A soft wire is pushed by hand into a row of rings. Before it gets there it must be kept straight and wet, and no finger may touch its soft front.

- The soft front is 253 mm long and 0.63 mm thick when wet. Drawn back, all of it must lie inside this part and the hub behind it.
- The hub's socket is 3.1 mm across and 8 mm deep. Behind the socket the hub adds 12 mm of passage.
- From the socket's bottom, two support rings of 3.3 mm bore stand at 204.4 and 254.4 mm, in line with it.
- The first ring that the wire must reach is 289 mm from the socket's bottom.
- The part is epoxied into the hub and otherwise free. It is filled with water from a syringe.
- A strong magnet is used nearby.
- 20 a year, at low cost.

Both ends are plain and the socket suits a 3 mm tube, so I cut stock nylon tubing, 3 mm outside and 2 mm inside, from a straight length: off a coil it would stay bent. It needs no tooling, and a magnet doesn't pull it.

The length follows from the soft front. At 270 mm the tube alone covers its 253 mm, and the hub's passage makes it 282 mm, so fingers behind the hub hold only the stiffer shaft. The mouth then lies 15.6 mm past the front support and leaves 19 mm to the first ring. A much longer tube would take away the room in which the wire is first steered.

The bore gives the wet wire about 0.7 mm on each side, so it slides freely. Nylon grows as it takes up water: soaked through, by 2 to 3%, which is 5 to 8 mm here. The mouth then stands 11 to 14 mm from the first ring, still clear of it. The tube is fixed only at the hub, and the 0.3 mm of play in the supports lets it grow forward. Both ends are deburred, since an edge would scrape the wire's skin.

The model, in build123d:

```python
"""Guide tube. The origin is at its mouth, and it runs back along -X to the socket's bottom at X = -270."""

from build123d import *

TUBE_D = 3.0
TUBE_BORE = 2.0
TUBE_L = 270.0  # takes the wire's whole soft front, so that the fingers touch only the shaft

with BuildPart() as tube:
    with BuildSketch(Plane.YZ):
        Circle(TUBE_D / 2)
        Circle(TUBE_BORE / 2, mode=Mode.SUBTRACT)
    extrude(amount=-TUBE_L)

result = tube.part
```
